Design the link that lets one drive unit of a crawler pitch against the frame, so that all its wheels stay on uneven steel. Datum: x from the crawler's middle, y rearward from the unit's rear face, z from the steel.

- Frame side: a 12 mm shoulder screw along x, at y = 21, z = 62. The free length is from x = 62 to its head at x = 96. Two plain bushes, 12 x 14 x 12 with flanges 20 x 1, run on it. Motion is 4° each way.
- Unit side: an 8 mm shoulder screw, shoulder 10 long, at x = 70, z = 90, and an M6 clamp screw at x = 110, z = 90. The unit is set up to 15° either way, against end stops.
- Load: 343 N along y, both ways.
- Room: a stay fills x up to 61.5, a box lies above z = 123, and a jack screw 15 across stands at x = 134. The unit's rear wheel, 70 across, fills x = 74 to 106 round an axle at y = -24, z = 35, and tilts with the unit.
- Wet and gritty. Make 60 a year.

Two axes at right angles have to meet in one stiff piece: a plate for the tilt and a barrel for the rocking. I mill both from one 6061 bar.

The plate is 9.8 thick, which leaves 0.2 of play under the 10 mm shoulder. An arc slot of 40 mm radius takes the clamp screw, and its ends stop the tilt at 15°.

The barrel is 31.8 long. With two 1 mm flanges it fills the 34 mm on the screw and leaves 0.2 free. Its 14 mm bore runs straight through, so both bush seats are reamed in one pass and stay in line. At 15° of tilt its lower front edge still clears the wheel, by 0.8.

A web 12 high joins plate and barrel. The neck between web and barrel is 8.9 thick and 31.8 wide, and its middle lies 9 above the screw's axis. There the push gives 343 x 9 = 3.1 N m, or 7 MPa. A 16 mm hole in the plate takes out weight.

The plate works harder than the neck. On the line of its two screws, 28 above the barrel's axis, the push gives 343 x 28 = 9.6 N m. The holes and the slot leave 27.5 of the 58 width there, so the section modulus is 27.5 x 9.8² / 6 = 440 mm³ and the mean bending stress 22 MPa. 6061-T6 yields at 240 MPa or more, so the plate holds.

The model, in CadQuery:

```python
"""Rocker.

x and z run as in the brief; y is 236 more, so the unit's rear face lies at y = 236.
A pod is a drive unit; the rear yoke is the part of the frame that holds the rocker's screw.
"""

import math
import cadquery as cq

CLEARANCE = {2: 2.4, 2.5: 2.9, 3: 3.4, 4: 4.5, 5: 5.5, 6: 6.6}  # ISO 273, medium
LEAD_IN = 0.5
PIVOT_SCREW = (8, 10, 6, 11, 13)
ROCKER_SCREW = (12, 50, 10, 16, 18)

POD_X, POD_Y = 90, 107  # where the pods stand
POD_L = 129
HINGE_X, HINGE_Z, TILT = 20, 90, 15  # pivot and clamp lie either side of the pod's middle
YOKE_TOP = 108
YOKE_BOTTOM = 72
END_PLAY = 0.2
PIVOT_X, CLAMP_X, PIVOT_D, PIVOT_L = POD_X - HINGE_X, POD_X + HINGE_X, *PIVOT_SCREW[:2]
YOKE_END = CLAMP_X + 11
ROCKER_BUSH = (12, 14, 12, 20, 1)
ROCKER_T = PIVOT_L - END_PLAY
YOKE_BOSS, YOKE_BOSS_X, ROCKER_BOSS, ROCKER_SEAT = 20, (26, 62), 22, 16  # the shoulder of the rocker's screw is seated so deep in the rear yoke
ROCKER_AT, ROCKER_WEB = (257, YOKE_BOTTOM - YOKE_BOSS / 2), (69, 81)  # behind the rear wheel
ROCKER_HEAD_X = YOKE_BOSS_X[1] - ROCKER_SEAT + ROCKER_SCREW[1]
ROCKER_X = (YOKE_BOSS_X[1] + ROCKER_BUSH[4], ROCKER_HEAD_X - ROCKER_BUSH[4] - END_PLAY)


def outline(y, thickness, *corners):
    """A polygonal plate in (x, z), from y on; a third number rounds that corner."""
    plate = (
        cq.Workplane("XZ", origin=(0, y, 0))
        .polyline([c[:2] for c in corners])
        .close()
        .extrude(-thickness)
    )
    for corner in corners:
        if len(corner) == 3:
            middle = (corner[0], y + thickness / 2, corner[1])
            plate = plate.edges(cq.selectors.NearestToPointSelector(middle)).fillet(corner[2])
    return plate


def arc_slot(workplane, width, centre, radius, angles, pin):
    """Between two angles round a centre; a thinner pin meets its ends at those angles."""
    play = (width - pin) / 2 / radius
    start, end = math.radians(min(angles)) + play, math.radians(max(angles)) - play
    middle = (start + end) / 2
    inner, outer = radius - width / 2, radius + width / 2

    def at(r, angle, along=0):
        return (
            centre[0] + r * math.cos(angle) - along * math.sin(angle),
            centre[1] + r * math.sin(angle) + along * math.cos(angle),
        )

    return (
        workplane.moveTo(*at(outer, start))
        .threePointArc(at(outer, middle), at(outer, end))
        .threePointArc(at(radius, end, width / 2), at(inner, end))
        .threePointArc(at(inner, middle), at(inner, start))
        .threePointArc(at(radius, start, -width / 2), at(outer, start))
        .close()
    )


(left, right), (y, z), face, low = ROCKER_X, ROCKER_AT, POD_Y + POD_L, ROCKER_WEB[0]
front = cq.Workplane("XZ", origin=(0, face, 0))

# Its ends stop the pod's tilt.
tilt_arc = arc_slot(
    front, CLEARANCE[6], (PIVOT_X, HINGE_Z), 2 * HINGE_X, (-TILT, TILT), 6
).extrude(-ROCKER_T)

plate = (
    outline(
        face,
        ROCKER_T,
        (left, low),
        (right, low),
        (CLAMP_X - 4, YOKE_BOTTOM, 10),
        (YOKE_END, YOKE_BOTTOM, 8),
        (YOKE_END, YOKE_TOP, 8),
        (POD_X + 10, YOKE_TOP, 20),
        (left, HINGE_Z + 8, 6),
    )
    .cut(tilt_arc)
    .cut(front.moveTo(POD_X, HINGE_Z + 1).circle(16 / 2).extrude(-ROCKER_T))
    .cut(front.moveTo(PIVOT_X, HINGE_Z).circle(PIVOT_D / 2).extrude(-ROCKER_T))
)

web = cq.Workplane("XY", origin=(left, face, low)).box(
    right - left, y - 3 - face, ROCKER_WEB[1] - low, centered=False
)

boss = (
    cq.Workplane("YZ", origin=(left, y, z))
    .rect(ROCKER_BOSS, ROCKER_BOSS)
    .circle(ROCKER_BUSH[1] / 2)  # seats of its two bushes, H7
    .extrude(right - left)
    .edges("%CIRCLE")
    .chamfer(LEAD_IN)
)

result = plate.union(web).union(boss)
```
